A painting robot's turret is closed by a cast lid. This gasket seals the joint.

- Lid outline, in mm from the turning axis: a circle of radius 113.5, cut off straight at x = −76 and y = 71, with its three corners rounded to radius 19. Its rim is 5 mm wide.
- Six M5 lid screws: (75, −75), (14.8, −105), (−56.2, −89.9), (−50, 64), (22, 64), (89.9, 56.2). Both faces widen to 7 mm radius round each.
- Along x = −76 the turret wall is 17.5 mm thick. From y = −45 to 51 the lid is solid over it and carries an end-stop buffer, 88 × 20 mm, centred on (−65, 3). Two M5 screws at (−65, −34) and (−65, 40) pass through.
- A crash presses that buffer with about 44 kN.
- The joint closes to 0.8 mm.
- Solvent vapour outside, air at up to 0.06 MPa inside.
- 300 a year.

Solvent decides the material: FKM. Cut from 1 mm sheet, the band is squeezed by a fifth when the joint closes to 0.8 mm.

The band follows the lid's rim and is 4.5 mm wide, held 0.5 mm inside the outer edge. Squeezed rubber keeps its volume and spreads about that far, so it ends roughly flush.

The screws lie partly inside the band. Each gets a lobe of 6.5 mm radius, which leaves 3.75 mm of rubber round its 5.5 mm hole and still fits on the widened faces.

Under the buffer, 1 mm inside the band, lies a pad 11 mm wide and 96 mm long, so that the solid seat rests on nearly the whole wall and not on a narrow strip. In a crash the pad takes at most 44,000 N / 920 mm² = 48 MPa. Gasket and pad are then replaced with the buffer.

The pad is a piece of its own and needs its own drawing: 0.8 mm FKM sheet, from x = −70 to −59 and from y = −45 to 51, with corners of radius 3 and a 5.5 mm hole for each buffer screw. In one piece with the band it would keep the joint from closing to 0.8 mm. Rubber 16.5 mm wide and 1 mm thick can hardly spread between two faces that grip it: to squeeze it by a fifth would take some 100 MPa, and the two buffer screws, at about 6.5 kN each, would give 13,000 N / 1,530 mm² = 8.5 MPa. The lid would stand nearly 0.2 mm high there, and the band beside the pad's ends could leak.

The 4.5 mm band needs only about 9 MPa, which is 4 kN over the pad's length, and the 1 mm gap leaves it room to spread. The screws' other 9 kN press the pad with 9,000 N / 1,000 mm² = 9 MPa. That seals round its two holes, which lie inside the band. The buffer screws also keep the pad in its place, so they are started before the lid screws are tightened.

The model, in build123d, is of the gasket without the pad:

```python
"""Lid gasket."""

import math
from typing import NamedTuple
from build123d import *

GASKET_SHEET, GASKET = 1, 0.8  # as cut, and squeezed by a fifth
COVER_WALL = 5
PITCH = {2.5: 0.45, 3: 0.5, 4: 0.7, 5: 0.8, 6: 1, 8: 1.25}  # ISO 261 coarse
TAP_DRILL = {2.5: 2.05, 3: 2.5, 4: 3.3, 5: 4.2, 6: 5, 8: 6.8}
CLEARANCE = {2.5: 2.9, 3: 3.4, 4: 4.5, 5: 5.5, 6: 6.6, 8: 9}  # ISO 273 medium
CAP_HEAD = {2.5: (4.5, 2), 3: (5.5, 2.5), 4: (7, 3), 5: (8.5, 4), 6: (10, 5), 8: (13, 6)}  # ISO 4762: head, key
FLUSH_HEAD = 2.24


def top(z, x=0, y=0):
    return Plane((x, y, z), (1, 0, 0), (0, 0, 1))


def polar(radius, angle):
    return radius * math.cos(math.radians(angle)), radius * math.sin(math.radians(angle))


class Holes(NamedTuple):
    """Drilled from a face; tapped, reamed, countersunk, or with a counterbore that rises above the face."""
    face: Plane
    points: tuple
    d: float
    depth: float
    thread: float = 0
    thread_depth: float = 0
    seat: float = 0
    rise: float = 0
    reamed: bool = False
    sink: float = 0


class Screws(NamedTuple):
    """ISO 4762 cap screws or ISO 7380 button screws whose heads bear on a face, or ISO 10642 screws that lie flush with it."""
    name: str
    face: Plane
    points: tuple
    size: float
    length: float
    flush: bool = False
    button: bool = False

    def on(self, plane):
        return self._replace(face=Plane(plane.location * self.face.location))

    def holes(self, depth, sunk=0):
        return Holes(self.face, self.points, CLEARANCE[self.size], depth, seat=CAP_HEAD[self.size][0] + 1 if sunk else 0, rise=sunk, sink=round(FLUSH_HEAD * self.size, 2) * self.flush)

    def threads(self, grip):
        return tapped(self.face.offset(-grip), self.points, self.size, math.ceil(self.length - grip + 2 * PITCH[self.size]))

    def over_gasket(self, face):
        """The threads in a face on which the cover lies with its gasket."""
        return self.on(face.offset(GASKET)).threads(self.face.origin.Z + GASKET)

    def through(self, grip, thickness):
        return tapped(self.face.offset(-grip), self.points, self.size, thickness + 2 * PITCH[self.size])


class Cover(NamedTuple):
    """A cast cover: its outline at the joint, the way each screw's flute opens, and how much it widens."""
    rounds: list
    height: float
    edge: float
    screws: Screws
    flutes: tuple
    flare: float = 0


def tapped(face, points, size, depth):
    return Holes(face, points, TAP_DRILL[size], depth + 2 * PITCH[size], size, depth)


LID_PLAN = [(0, 0, 113.5), (79, 52, 19), (-57, 52, 19), (-57, -76, 19)]
LID = Cover(LID_PLAN, 61, 14, Screws("Lid screw", top(7), (polar(106, -45), polar(106, -82), polar(106, -122), (-50, 64), (22, 64), polar(106, 32)), 5, 16), (-45, -82, -122, 90, 90, 32), 12)


def tangents(rounds):
    """The straights that join rounds (x, y, radius), taken anticlockwise; a negative radius is a hollow."""
    lines = []
    for (ax, ay, ar), (bx, by, br) in zip(rounds, [*rounds[1:], rounds[0]]):
        angle = math.atan2(by - ay, bx - ax) - math.acos((ar - br) / math.hypot(bx - ax, by - ay))
        out = Vector(math.cos(angle), math.sin(angle))
        lines.append((Vector(ax, ay) + out * ar, Vector(bx, by) + out * br))
    return lines


def outline(rounds, grow=0):
    """A sketch of rounds joined by their tangents, as a belt would lie on them."""
    rounds = [(x, y, r + grow) for x, y, r in rounds]
    with BuildSketch() as sketch:
        if len(rounds) == 1:
            with Locations(rounds[0][:2]):
                Circle(rounds[0][2])
        else:
            lines = tangents(rounds)
            with BuildLine():
                for (start, end), (following, _) in zip(lines, [*lines[1:], lines[0]]):
                    Line(start, end)
                    if (following - end).length > 1e-6:
                        TangentArc(end, following, tangent=end - start)
            make_face()
    return sketch.sketch


cover = LID

with BuildPart() as gasket:
    with BuildSketch():
        add(outline(cover.rounds, -0.5))
        add(outline(cover.rounds, -COVER_WALL), mode=Mode.SUBTRACT)
        for (x, y), angle in zip(cover.screws.points, cover.flutes):
            dx, dy = polar(10, angle)
            add(outline([(x, y, cover.screws.size + 1.5), (x + dx, y + dy, cover.screws.size + 1.5)]))
        add(outline(cover.rounds, -0.5), mode=Mode.INTERSECT)
        with Locations(*cover.screws.points):
            Circle(CLEARANCE[cover.screws.size] / 2, mode=Mode.SUBTRACT)
    extrude(amount=GASKET_SHEET)

result = gasket.part
```
